Design the gear that takes a bed actuator's motor down 30:1 and carries its brake drum. The steel worm is single-start, right-handed, module 1.25, 8 mm pitch diameter, with its axis 23 mm from yours and square to it; its thread can be thinned to suit. Torque is 6.6 N m at full load and 8.0 N m at the drive's peak, passed to a splined zinc insert, 26.4 mm across with ten 0.7 mm keys, lying 5 to 20 mm ahead of the gear's mid-plane. The gear turns on a 6 mm pin between a head 7.5 mm ahead and a post 7.0 mm behind. A brake spring of 30 mm bore, with a copper band round it, grips from 6 to 16 mm ahead at about 1.3 MPa. It should run quietly in grease. Output is 100,000 a year.

Acetal runs quietly on steel and can be moulded straight over the insert, whose keys then carry the torque. At a pitch diameter of 38 mm the teeth see 6.6 / 0.019 = 350 N at full load and 8.0 / 0.019 = 420 N at the peak. Acetal is the weaker partner, so its teeth are 0.4 mm thicker than half a pitch, 2.36 mm, and 10 mm wide; the worm gives up that thickness.

Solid plastic would sink and warp, so a 3.2 mm web joins hub and rim, and ten 1.6 mm spokes back the rim, which is 2.2 mm thick under the teeth. The 14.1 mm hub gives the pin a long bearing and leaves about 0.4 mm of end play.

Drum and bore are turned in one chucking, so the brake runs true to the pin, and the helical teeth are hobbed last. A low shoulder beside the drum keeps spring and band off the toothed rim.

The part in CadQuery (millimetres):

```python
"""Worm wheel. Helical involute teeth, right-handed, with the brake drum on one side."""

import math
import cadquery as cq

MODULE = 1.25
TEETH = 30
PRESSURE = 20
WORM_PITCH_D = 8
TOOTH_GAIN = 0.4  # the acetal teeth are this much thicker than half a pitch; it and the backlash come off the steel worm
HELIX = round(math.degrees(math.asin(MODULE / WORM_PITCH_D)), 1)
WHEEL_PITCH_D = MODULE * TEETH / math.cos(math.radians(HELIX))
WHEEL_D, WHEEL_W, WEB, RIM_BORE = WHEEL_PITCH_D + 2 * MODULE, 10, 3.2, 30.5
SPOKES, SPOKE_T = 10, 1.6
HUB_D = 10
HUB_BACK = 6.8
HUB_FRONT = 7.3
WHEEL_BORE = 6.1
HUB_EDGE = 0.4
DRUM_D, DRUM_L, INSERT_D, INSERT_KEY = 30, 15, 26.4, 0.7
SPLINES = 10
SPLINE_D = 23
SPLINE_W = 3
BRAKE_WIRE, BRAKE_WIRE_W = 1.4, 3  # flat wire, which presses on the drum with about 1.3 MPa as it slips
BRAKE_Z = 7.5
DRUM_SEAT = BRAKE_WIRE_W / 2 + 0.2
BAND_R = DRUM_D / 2 + BRAKE_WIRE
BAND_T = 0.8


def slope(degrees):
    return math.tan(math.radians(degrees))


def outline(points, plane="XZ"):
    """A closed polygon on a plane; on XZ it is the half section (r, z) of a round piece."""
    return cq.Workplane(plane).polyline(points).close()


def insert_body():
    """The insert's outside, with the keys that the plastic flows round."""
    keys = (
        cq.Workplane("XY", origin=(0, 0, WHEEL_W / 2))
        .polarArray(INSERT_D / 2, 0, 360, SPLINES)
        .rect(2 * INSERT_KEY, SPLINE_W)
        .extrude(DRUM_L - 3, taper=1)
    )
    body = cq.Workplane("XY", origin=(0, 0, WHEEL_W / 2)).circle(INSERT_D / 2).extrude(DRUM_L, taper=0.7)
    return body.union(keys)


def wheel_blank(stock=0.0):
    """With stock: as moulded, with draft on rim and drum and in the bore."""
    half, hub, bore, drum, seat, end = WHEEL_W / 2, HUB_D / 2, WHEEL_BORE / 2, DRUM_D / 2, BRAKE_Z - DRUM_SEAT, WHEEL_W / 2 + DRUM_L
    brake_drum = (
        outline([(SPLINE_D / 2, half), (BAND_R + BAND_T + 0.1, half), (BAND_R + BAND_T, seat), (drum + 2 * stock, seat), (drum + stock, end - 1), (drum - 0.5, end), (SPLINE_D / 2, end)])
        .revolve(360, (0, 0, 0), (0, 1, 0))
        .cut(insert_body())
    )
    body = outline([(bore + HUB_EDGE, -HUB_BACK), (hub, -HUB_BACK), (hub + 0.2, half - WEB - 0.5), (hub + 0.7, half - WEB), (RIM_BORE / 2 - 0.5, half - WEB), (RIM_BORE / 2, half - WEB - 0.5), (RIM_BORE / 2 + 0.2, -half),
                    (WHEEL_D / 2 - stock / 2, -half), (WHEEL_D / 2 + stock / 2, half), (hub + 0.1, half), (hub, HUB_FRONT), (bore + HUB_EDGE, HUB_FRONT), (bore - 2 * stock, HUB_FRONT - HUB_EDGE), (bore - stock, HUB_EDGE - HUB_BACK)]
                   ).revolve(360, (0, 0, 0), (0, 1, 0))
    spokes = (  # spokes back the rim
        cq.Workplane("XY", origin=(0, 0, half - WEB))
        .polarArray((HUB_D + RIM_BORE) / 4, 0, 360, SPOKES)
        .rect((RIM_BORE - HUB_D) / 2 + 2, SPOKE_T)
        .extrude(WEB + 1 - WHEEL_W, taper=1)
    )
    return brake_drum.union(body).union(spokes)


pitch_r, root_r, tip_r = WHEEL_PITCH_D / 2, WHEEL_PITCH_D / 2 - 1.25 * MODULE, WHEEL_D / 2 + 0.2
base_r = pitch_r * math.cos(math.atan(slope(PRESSURE) / math.cos(math.radians(HELIX))))
twist = math.degrees((WHEEL_W + 1) * slope(HELIX) / pitch_r)


def involute(r):
    angle = math.acos(min(1, base_r / r))
    return math.tan(angle) - angle


def flank(r, side):
    angle = side * (math.pi / TEETH / 2 - TOOTH_GAIN / 2 / pitch_r + involute(r) - involute(pitch_r)) + math.pi / TEETH - math.radians(twist / 2)
    return r * math.cos(angle), r * math.sin(angle)


radii = [root_r] + [base_r + (tip_r - base_r) * k / 4 for k in range(1, 5)]
cutter = (
    cq.Workplane("XY", origin=(0, 0, -(WHEEL_W + 1) / 2))
    .spline([flank(r, 1) for r in radii])
    .lineTo(*flank(tip_r, -1))
    .spline([flank(r, -1) for r in radii[-2::-1]], includeCurrent=True)
    .close()
    .twistExtrude(WHEEL_W + 1, twist)
    .val()
)
gaps = cq.Workplane("XY").polarArray(0, 0, 360, TEETH).eachpoint(lambda loc: cutter.moved(loc))

result = wheel_blank().cut(gaps)
```
